- Carries a water probe ahead of a speed sensor, under the bow of an underwater vehicle.
- Datum: the centre of the speed sensor's cable way; forward is negative.
- A pylon 110 × 30 mm lies above the plate, reaching from −76 to +34 mm. The speed sensor lies below.
- Two M8 screws pass from the pylon into the speed sensor at −23 and +23 mm. The cable's plug is 15.5 mm across.
- The probe's axis is at −106 mm. Its M18 × 1 stem comes from below, with a 4 mm nut above.
- The water reaching the probe must be undisturbed by the pylon.
- 1.5 m/s flow, seawater to 6,000 m. Two a year.

The probe needs to stand in clean water, but it weighs little and its drag is only a few newtons. A flat cantilever clamped between pylon and speed sensor is enough, and needs no fasteners of its own.

The plate is 8 mm stainless 316, laser-cut and polished. It is 164 mm long, so it reaches 22 mm beyond the probe's axis and 13 mm beyond the rear screw. It is 80 mm wide, with 30 mm corner radii.

Two 9 mm holes pass the M8 screws. Between them a 17 mm hole lets the 15.5 mm plug through, with 10 mm of metal left on either side. The M18 × 1 thread is cut directly in the plate, and the probe's nut locks it from above.

The part in build123d (millimetres):

```python
"""Sensor plate, drawn upside down: z = 0 is the face under the pylon, and +z points down to the speed sensor.

The origin is the plate's centre, 46 mm ahead of the speed sensor's cable way; forward is -x.
"""

from collections import namedtuple
from build123d import *

PYLON_X = 340
PYLON_FLOOR = 370
PYLON_TOP = 450
PYLON_BOLTS = (338, 384)
PLUG_WAY = 17  # a sensor's moulded plug, 15.5 across, passes
SENSOR_PLATE_X, SENSOR_PLATE_SIZE, SENSOR_PLATE_T = 315, (164, 80), 8
PROBE_X = 255
PROBE_THREAD = (18, 1)
UP = (Align.CENTER, Align.CENTER, Align.MIN)
Z = Vector(0, 0, 1)
COARSE = {3: 0.5, 4: 0.7, 5: 0.8, 6: 1, 8: 1.25, 10: 1.5, 12: 1.75, 16: 2, 20: 2.5, 24: 3}
CORE = {3: 2.5, 4: 3.3, 5: 4.2, 6: 5, 8: 6.8, 10: 8.5, 12: 10.2, 16: 14, 20: 17.5, 24: 21}
Drilling = namedtuple("Drilling", "at along d depth tap tap_depth countersink ream pitch", defaults=(0, 0, 0, 0, 0))


def plain(at, along, d, depth, countersink=0):
    return Drilling(Vector(at), Vector(along).normalized(), d, depth, countersink=countersink)


def tapped(at, along, m, length, depth=None, pitch=0):
    """pitch: of a fine thread."""
    return Drilling(Vector(at), Vector(along).normalized(), m - pitch if pitch else CORE[m], depth or length + 3 * COARSE[m], m, length, pitch=pitch)


def drill(holes):
    """Cuts these holes in the part being built; threads stand at their major diameter."""
    for kind in {h[2:] for h in holes}:
        d, depth, tap, tap_depth, sink, ream, _ = kind
        with Locations(*[Plane(h.at, z_dir=h.along).location for h in holes if h[2:] == kind]):
            Cylinder((ream or d) / 2, depth, align=UP, mode=Mode.SUBTRACT)
            if tap:
                Cylinder(tap / 2, tap_depth, align=UP, mode=Mode.SUBTRACT)
            if sink:
                Cone(sink / 2, 0, sink / 2, align=UP, mode=Mode.SUBTRACT)


PYLON_H = PYLON_TOP - PYLON_FLOOR
PYLON_HOLES = [plain((x - PYLON_X, 0, PYLON_H), -Z, d, PYLON_H + 6) for x, d in (*((x, 9) for x in PYLON_BOLTS), (sum(PYLON_BOLTS) / 2, PLUG_WAY))]
SENSOR_PLATE_HOLES = [tapped((PROBE_X - SENSOR_PLATE_X, 0, SENSOR_PLATE_T), -Z, PROBE_THREAD[0], SENSOR_PLATE_T + 4, SENSOR_PLATE_T + 10, PROBE_THREAD[1])]

with BuildPart() as plate:
    with BuildSketch():
        RectangleRounded(*SENSOR_PLATE_SIZE, 30)
        for h in PYLON_HOLES:
            with Locations((h.at.X + PYLON_X - SENSOR_PLATE_X, 0)):
                Circle(h.d / 2, mode=Mode.SUBTRACT)
    extrude(amount=SENSOR_PLATE_T)
    drill(SENSOR_PLATE_HOLES)

result = plate.part
```
